We need a cap for the top edge of a boat mount's side wall, beside its display, so that hands and lines meet a smooth edge and not bare metal. The wall top is flat and 14 mm wide. Take it as z = 0, with the rear of two M4 threads, 9 mm deep, as x = 0; the other is at x = 120. Both lie on the wall's middle line. Cover the wall from at least x = -35 to x = 155. Neighbouring covers leave 8 mm on each side of that line. Their tops rise toward the front, and yours should follow at about 8 degrees. It carries no working load, only knocks, in sun and salt spray. The same piece must serve left and right walls: two a product, 8,000 a year. It has to come off from above.

One piece for both walls means a shape that is symmetrical about its middle plane. At 8,000 a year I mould it in PA6-GF30, which takes knocks and doesn't corrode. It must be a black, UV-stabilised grade, because plain PA6 chalks and turns brittle in the sun.

The rail is about 200 mm long and 13.4 mm wide at the foot, inside the 14 mm wall top. Its top climbs from about 10 to 36 mm above the wall. Solid, that would sink and warp, so it is a shell with 2.5 mm walls, open below. The sides lean in by 0.6 degrees to leave the mould, and inside corners have a 1 mm radius.

A boss at each thread carries a 7.6 mm well from the top. The M4 head sits down in it, on a 3 mm floor that rests directly on the wall, so tightening presses plastic against metal and doesn't bend the shell.

Hands and lines should find smooth edges. Left plain, the top and ends would meet the sides in sharp ones, of about 90 degrees. These edges therefore have a 1.5 mm radius on both sides, up one end, along the top and down the other. Beside the front well, where the top is only 2.3 mm wide, that still leaves 0.8 mm flat.

The model, in CadQuery:

```python
"""Side rail. Here the wall's top is at z = 88 and the rear thread at x = -270."""

import math
import cadquery as cq

WALL_TOP = 88
SADDLE_W = 14
SADDLE_WALL = 2.5
SADDLE_ROUND = 1
SADDLE_EDGE = 1.5
SADDLE_BOSS = 10.6
SADDLE_SEAT = 3
RAIL = [(-311, 60), (-104, 60), (-113, 112, 6), (-131, 124, 6), (-308, 98, 4)]
SADDLE_UNDER = [(-400, -20), (220, -20), (220, 22), (102, 22), (95, WALL_TOP), (-400, WALL_TOP)]
RAIL_SCREWS = (-270, -150)


def slope(degrees):
    return math.tan(math.radians(degrees))


def across(corners, half, inset=0):
    """A side view, moved in by the inset and drawn out to both sides."""
    side = cq.Workplane("XZ", origin=(0, half, 0)).polyline([c[:2] for c in corners]).close()
    if inset:
        side = side.offset2D(-inset)
    return side.extrude(2 * half)


def inside_corner(edge):
    """Whether the edge is a sharp inside corner: along the side walls or where a boss meets the roof."""
    c = edge.Center()
    if c.z < WALL_TOP + 0.1 or abs(c.y) > SADDLE_W / 2 - SADDLE_WALL:
        return False
    return abs(c.y) > 1 or any(abs(c.x - x) < SADDLE_BOSS for x in RAIL_SCREWS)


def saddle_body(profile, wall=0):
    """A narrow block with that side view, drafted from the wall top; with a wall, the room inside."""
    foot, top = SADDLE_W / 2 + 0.75 - wall, SADDLE_W / 2 + 0.75 - wall - 160 * slope(0.6)
    body = across(profile, SADDLE_W, wall)
    for x, z, r in [c for c in profile if len(c) > 2]:
        body = body.edges(cq.selectors.NearestToPointSelector((x, 0, z))).fillet(r - wall)
    section = (
        cq.Workplane("YZ", origin=(-400, 0, 0))
        .polyline([(-foot, -10), (foot, -10), (top, 150), (-top, 150)])
        .close()
        .extrude(600)
    )
    return body.intersect(section)


# smooth for hands and lines: up one end, along the top and down the other
piece = saddle_body(RAIL).edges("not(|Y or <Z)").fillet(SADDLE_EDGE)
piece = piece.cut(saddle_body(RAIL, SADDLE_WALL))

for x in RAIL_SCREWS:
    foot = SADDLE_BOSS / 2
    top = foot + (140 - WALL_TOP) * slope(0.5)
    boss = across([(x - foot, WALL_TOP), (x + foot, WALL_TOP), (x + top, 140), (x - top, 140)], SADDLE_W / 2 - 1)
    piece = piece.union(boss.intersect(saddle_body(RAIL, 1)))

piece = piece.cut(across(SADDLE_UNDER, SADDLE_W))
piece = piece.edges().filter(inside_corner).fillet(SADDLE_ROUND)

seat = WALL_TOP + SADDLE_SEAT
for x in RAIL_SCREWS:
    screw = (
        cq.Workplane("XZ", origin=(x, 0, 0))
        .polyline([
            (0, WALL_TOP),
            (4.5 / 2, WALL_TOP),
            (4.5 / 2, seat),
            (7.6 / 2, seat),
            (7.6 / 2 + (140 - seat) * slope(0.5), 140),
            (0, 140),
        ])
        .close()
        .revolve(360, (0, 0, 0), (0, 1, 0))
    )
    piece = piece.cut(screw)

result = piece
```
